A camera looks out sideways through the left wall of a delivery robot. This part holds it, closes the hole in the wall and keeps rain off the lens.

Datum: the lens axis, at the wall's outer face.
- The wall is 3 mm plastic with a round hole of 32.6 mm. It is flat round the hole, but about 18 mm ahead of the axis it begins to curve inward, toward the robot's front.
- Two M3 inserts sit in the wall: one 26 mm to the rear of the axis and 21 mm above it, the other as far ahead and below.
- The camera comes from inside. Its lens holder is 14 mm across and reaches 10.5 mm forward of its mounting flange.
- The flange has two screws for plastic, 2.2 mm, 21 mm apart on a vertical line through the axis.
- The lens must not be the first thing that a passing wall touches.
- Rain runs down the side from above; the sun is strong.
- Needed: 200 a year, in black.

One piece does three jobs: a plate outside the wall, a spigot through it and a seat for the camera. At 200 a year no mould pays, so it is sintered in PA12 and finished in black.

The plate is a slanted 60 x 56 mm, 3 mm thick, bedded in sealant and held by two M3 screws in opposite corners, their heads sunk 1.5 mm. At the plate's front edge the wall curves away by up to 1 mm, and the sealant must fill that wedge. The spigot is 32 mm across and 3 mm long, so the camera's flange sits flush with the wall's inner face.

A boss 36 mm across rises 8 mm from the wall. The lens ends at 10.5 - 3 = 7.5 mm, so it lies 0.5 mm below the boss. Above it a peak stands out to 9 mm and a brow 22 mm wide to 10 mm, and they throw off the rain. The lens bore is 14.6 mm, which leaves 0.3 mm all round the lens holder; a bead of sealant closes it.

The model, in OpenSCAD:

```openscad
// Left camera case.

$fn = 96;
eps = 0.01;

WALL = 3;
SIDE_CASE = [60, 56];
SIDE_CASE_SKEW = 12;
SIDE_CASE_SCREW = [26, 21];
SIDE_BOSS_D = 36;
SIDE_SPIGOT_D = 32;
LENS_D = 14;
CAMERA_PITCH = 21;
PILOT_22 = 1.8;
CLEAR_3 = 3.4;

w = SIDE_CASE[0];
h = SIDE_CASE[1];

// A disc of the plate's thickness with its top edge rounded.
module rounded_disc(r, edge) {
    rotate_extrude()
        polygon([
            [0, 0],
            [r, 0],
            for (a = [0 : 3.75 : 90])
                [r - edge + edge * cos(a), WALL - edge + edge * sin(a)],
            [0, WALL]
        ]);
}

// The skewed plate: tight rounds at its sharp corners, wide ones at the blunt.
module plate() {
    lean = atan(SIDE_CASE_SKEW / h);
    hull()
        for (sx = [-1, 1], sy = [-1, 1]) {
            r = sx == sy ? 3 : 9;
            y = sy * (h / 2 - r);
            x = sx * (w / 2 - r / cos(lean)) + y * SIDE_CASE_SKEW / h;
            translate([x, y, 0]) rounded_disc(r, 1.2);
        }
}

// A box with its upright edges rounded, standing on the place.
module block(place, size, r) {
    translate(place)
        hull()
            for (sx = [-1, 1], sy = [-1, 1])
                translate([sx * (size[0] / 2 - r), sy * (size[1] / 2 - r), 0])
                    cylinder(r = r, h = size[2]);
}

// The lens boss, with its top edge chamfered.
module lens_boss(height, edge) {
    hull() {
        cylinder(d = SIDE_BOSS_D, h = height - edge);
        cylinder(d = SIDE_BOSS_D - 2 * edge, h = height);
    }
}

// The tapered pad above the boss.
module drop() {
    x = SIDE_BOSS_D / 2 - 5;
    y = h / 2 - 3;
    linear_extrude(WALL + 2)
        offset(r = 2) offset(delta = -2)
            polygon([[x, 11], [2, y], [-2, y], [-x, 11]]);
}

difference() {
    // Everything on the plate is rooted at its underside.
    union() {
        plate();
        lens_boss(WALL + 5, 2.5);
        drop();
        block([0, 15, 0], [9, 16, WALL + 6], 4);  // rain peak over the lens, and its brow
        block([0, 10, 0], [22, 3, WALL + 7], 1.5);
        translate([0, 0, -WALL]) cylinder(d = SIDE_SPIGOT_D, h = 2 * WALL);
    }

    translate([0, 0, -4]) cylinder(d = LENS_D + 0.6, h = 14);

    // The two screws of the camera module, above and below its middle.
    for (s = [-1, 1])
        translate([0, s * CAMERA_PITCH / 2, -WALL - eps])
            cylinder(d = PILOT_22, h = 6 + eps);

    // Case screws, with their heads sunk.
    for (k = [-1, 1])
        translate([k * SIDE_CASE_SCREW[0], k * SIDE_CASE_SCREW[1], 0]) {
            translate([0, 0, -eps]) cylinder(d = CLEAR_3, h = WALL + 2 * eps);
            translate([0, 0, WALL - 1.5]) cylinder(d = 6.2, h = 1.5 + eps);
        }
}
```
